One housing serves all three wrist joints of a 10 kg robot arm: 2,400 a year. Measure from the point where its two axes cross, with z to the rear. Angles run anticlockwise, seen from the rear, and at the port seen from outside.

- Nose at z = -45.5, 76 across. A sliding ring, 73.2 across at its spigot, enters it by 1.8. A gear unit 68 across seats at -14.5 on eight M3 (62 circle).
- Stator 50 across, from -8.5 to 5.5; its leads rise at 53° from the side port.
- Rear plate: 48 pilot, seat at 13.5, 68 across, three M3 at radius 30.5 (97, 197, 325°).
- Brake bush 8 across at radius 29.5, 130°, from z = 6 to 18; its spring reaches down to -0.5.
- Side port: rim 49 out, 76 across. The neighbour's 70.9 disc enters by 4.5, on ten M3 (61 circle, first one 10° from the rearward direction), with one radial M2.5 screw to locate it.
- Two wire pairs pass from the rear out through the port.
- Drive board 68 across, from z = 43 to 44.6.
- A cap with a gasket closes the rear, and a technician must reach the board edge once it is off.

Peak torque is 70 N m, in dust and splashed water.

At 2,400 a year a permanent die pays, and a T with ribs inside its port would waste most of a solid block. So it is a gravity die casting in A356 with three slides. The bores for gear, stator and rear plate are then cut in one chucking, because together they centre the gear's cam and the motor.

The wall is 4 mm round the gear and 2.75 mm round the 72 mm rear bore, but only 2 mm where the port's pockets end against that bore. A 5 mm fillet joins body and port, where the load turns the corner. In the port, pockets with 2° of draft leave 2.5 mm ribs behind the machined seat, and a 14 mm wide window lets the wires through.

The rear rim slants by 16°. At the port's side it stands at z = 41, above the port's own top at 38. Opposite, it drops to about 19, just above the rear plate, so the board can be reached from the side.

The brake bush sits in the housing itself, outside the stator's bore, with the spring's pocket below it.

The model, in CadQuery:

```python
"""Small housing."""

import math
import cadquery as cq

EDGE = 0.3  # broken edge and lead-in
DRILL_POINT = 140
PITCH = {3: 0.5}

RIM_TILT = 16
RIM_BEAD = 0.6
RIM_BEAD_HEIGHT = 2.5
SWELL = 0.75  # the body stands this far proud of the nose
MOUTH_DEPTH = 2
COUPLING_START = 10
PORT_RIBS = 12
POCKET_DRAFT = 2
POCKET_LEAD = 1.5  # the pockets begin this far above the machined seat
PLATE_ANGLES = (97, 197, 325)  # between the posts
LEADS_ANGLE = 53
BRAKE_ANGLE = 130

d = 76  # nose and side port
nose = 45.5
port = 49
rim = 41  # height of the slanted rear rim at the port's side
blend = 5
rib = 2.5
spigot = 71
recess = 4.5
window = 14
thread = 3
coupling_count, coupling_circle, coupling_reach = 10, 61, 5.5
gear_count, gear_length, gear_circle, gear_start = 8, 35, 62, 22.5
locating = 2.5
post_radius = 31
plate_screw = 10
rear_plate = 4.5
pin_radius = 29.5
bush_outside, bush_width = 8, 12
spring_pocket, spring_floor = 5.5, 18.5  # diameter, depth under the deck

gear = 68
stator = 50
rear_bore = 72
mouth = spigot + 2.4
pilot_bore = stator - 2

body = d / 2 + SWELL
radius = d / 2
roller_front = -nose + MOUTH_DEPTH
gear_seat = -14.5
stack_back = 5.5
rear_seat = 13.5
window_floor = stator / 2 + 3.5
leads_radius = rear_bore / 2 - window / 4 - 1.5


def polar(radius, angle):
    return radius * math.cos(math.radians(angle)), radius * math.sin(math.radians(angle))


def slope(angle):
    return math.tan(math.radians(angle))


def level(z, up=True):
    """The plane at height z, looking up or down."""
    return cq.Workplane(cq.Plane((0, 0, z), (1, 0, 0), (0, 0, 1 if up else -1)))


def side(x):
    """The plane that looks along +x, with its own x upward."""
    return cq.Workplane(cq.Plane((x, 0, 0), (0, 0, 1), (1, 0, 0)))


def rear_rim(offset=0):
    tilt = slope(RIM_TILT)
    plane = cq.Plane((0, 0, rim - body * tilt), (1, 0, tilt), (-tilt, 0, 1))
    return cq.Workplane(plane).workplane(offset=offset)


def upright(z=0):
    """A level plane whose own x points away from the side port."""
    return cq.Workplane(cq.Plane((0, 0, z), (-1, 0, 0), (0, 0, 1)))


def drill(spots, d, depth, drill, drill_depth):
    """Like holes in one face, whose normal points out of the metal."""
    hole = (
        cq.Workplane("XZ")
        .polyline([
            (0, 0), (d / 2, 0), (d / 2, -depth), (drill / 2, -depth), (drill / 2, -drill_depth),
            (0, -drill_depth - drill / 2 / slope(DRILL_POINT / 2)),
        ])
        .close()
        .revolve(360, (0, 0), (0, 1))
        .val()
    )
    return spots.eachpoint(lambda loc: hole.moved(loc), True)


def tapped(spots, thread, engaged):
    pitch = PITCH[thread]
    depth = round(engaged + 1.5 * pitch + 0.3, 1)
    return drill(spots, thread, depth, thread - pitch, depth + 1.6 * pitch)


def port_pockets():
    """The drafted pockets between the ribs of the side port, and its wire window."""
    seat = port + POCKET_LEAD - recess
    hub, boss = 0.13 * d, thread + 1
    ring = coupling_circle / 2 - thread - rib
    depth = 0.2 * d

    cells = cq.Sketch().circle(ring).circle(hub + rib, mode="s")
    for k in range(PORT_RIBS // 2):
        cells = cells.rect(2 * ring + 4, rib, angle=360 / PORT_RIBS * k, mode="s")
    cells = (
        cells
        .polygon([(0, 0), polar(d, -360 / PORT_RIBS), polar(d, 360 / PORT_RIBS), (0, 0)], mode="s")
        .push([(d / 2, 0)])
        .rect(d, window + 2 * rib, mode="s")
        .reset()
        # the short arcs beside the window keep their corners
        .vertices(cq.selectors.InverseSelector(cq.selectors.BoxSelector((6, -11, -1), (9, 11, 1))))
        .fillet(rib / 2)
        .reset()
    )
    pitch = math.pi * coupling_circle / coupling_count
    slots = (
        side(seat)
        .polarArray(coupling_circle / 2 - 0.5, COUPLING_START + 180 / coupling_count, 360, coupling_count)
        .slot2D(pitch - 2 * boss, 1.6 * thread, 90)
        .extrude(-depth, taper=POCKET_DRAFT)
    )
    opening = (
        side(seat)
        .center((ring - hub / 2) / 2, 0)
        .placeSketch(cq.Sketch().rect(ring + hub / 2, window).vertices().fillet(3).reset())
        .extrude(window_floor - seat, taper=POCKET_DRAFT)
    )
    return (
        side(seat)
        .placeSketch(cells)
        .extrude(-depth, taper=POCKET_DRAFT)
        .union(side(seat).circle(hub).extrude(-depth, taper=POCKET_DRAFT))
        .union(slots)
        .cut(upright().circle(radius).extrude(d, both=True))
        .union(opening)
    )


def in_throat(edge):
    points = [edge.positionAt(0.3), edge.positionAt(0.6)]
    return all(abs(math.hypot(p.x, p.y) - body) + abs(math.hypot(p.y, p.z) - radius) < 0.01 for p in points)


# Body and side port as plain cylinders
piece = upright(-nose).circle(body).extrude(2 * d).union(side(0).circle(radius).extrude(port))

bores = (
    cq.Workplane("XZ")
    .polyline([
        (0, -nose),
        (mouth / 2 + EDGE, -nose), (mouth / 2, -nose + EDGE), (mouth / 2, roller_front),
        (gear / 2 + EDGE, roller_front), (gear / 2, roller_front + EDGE), (gear / 2, gear_seat),
        (stator / 2 + EDGE, gear_seat), (stator / 2, gear_seat + EDGE), (stator / 2, stack_back),
        (pilot_bore / 2 + EDGE, stack_back), (pilot_bore / 2, stack_back + EDGE),
        (pilot_bore / 2, rear_seat - EDGE), (pilot_bore / 2 + EDGE, rear_seat),
        (rear_bore / 2, rear_seat), (rear_bore / 2, rim + 2),
        (0, rim + 2),
    ])
    .close()
    .revolve(360, (0, 0), (0, 1))
)
piece = piece.cut(bores)
piece = piece.cut(side(port).circle(spigot / 2).extrude(-recess))
piece = piece.cut(port_pockets())

# The slot through which the motor's leads rise
inner, outer, width = stator / 2 - window / 4, leads_radius, window / 2
piece = piece.cut(
    level(rear_seat)
    .pushPoints([polar((inner + outer) / 2, LEADS_ANGLE)])
    .slot2D(outer - inner + width, width, LEADS_ANGLE)
    .extrude(stack_back - rear_seat)
)

gear_spots = level(gear_seat, up=False).polarArray(gear_circle / 2, gear_start, 360, gear_count)
plate_spots = level(rear_seat).pushPoints([polar(post_radius - 0.5, angle) for angle in PLATE_ANGLES])
coupling_spots = side(port - recess).polarArray(coupling_circle / 2, COUPLING_START, 360, coupling_count)
pin_spot = level(rear_seat).pushPoints([polar(pin_radius, BRAKE_ANGLE)])
bush_depth = bush_width - rear_plate

piece = (
    piece
    .cut(tapped(gear_spots, thread, roller_front + gear_length - gear_seat))
    .cut(tapped(plate_spots, thread, plate_screw - rear_plate))
    # locating hole
    .cut(
        cq.Workplane("XY", origin=(port - recess / 2, 0, radius))
        .circle((locating + 0.2) / 2)
        .extrude(-(d - spigot) / 2 - 0.5)
    )
    # the seat of the brake pin's bush and the spring's pocket
    .cut(pin_spot.circle(spring_pocket / 2).extrude(rear_plate - spring_floor))
    .cut(drill(
        level(rear_seat).pushPoints([polar(pin_radius, BRAKE_ANGLE)]),
        bush_outside, bush_depth, bush_outside - 0.2, bush_depth + 1,
    ))
    .cut(tapped(coupling_spots, thread, coupling_reach))
)

# The T's blend, the S-shaped step round the nose and the beaded, slanted rim
piece = piece.edges().filter(in_throat).fillet(blend)

step = (
    cq.Workplane("XZ")
    .spline([
        (-1.1 * radius, -nose + 1.5), (-0.8 * radius, -nose + 0.06 * d), (-0.4 * radius, -0.42 * d), (0.15 * radius, -0.35 * d),
        (0.62 * radius, -0.43 * d), (0.88 * radius, -nose + 0.05 * d), (radius, -nose - 0.1 * d),
    ])
    .lineTo(-1.1 * radius, -nose - 0.1 * d)
    .close()
    .extrude(d, both=True)
    .cut(upright().circle(radius).extrude(2 * d, both=True))
)
bead = (
    upright()
    .circle(body + RIM_BEAD)
    .circle(body - 1)
    .extrude(d, both=True)
    .intersect(rear_rim(-RIM_BEAD_HEIGHT).rect(4 * d, 4 * d).extrude(2 * d))
)

result = piece.cut(step).union(bead).cut(rear_rim().rect(4 * d, 4 * d).extrude(2 * d))
```
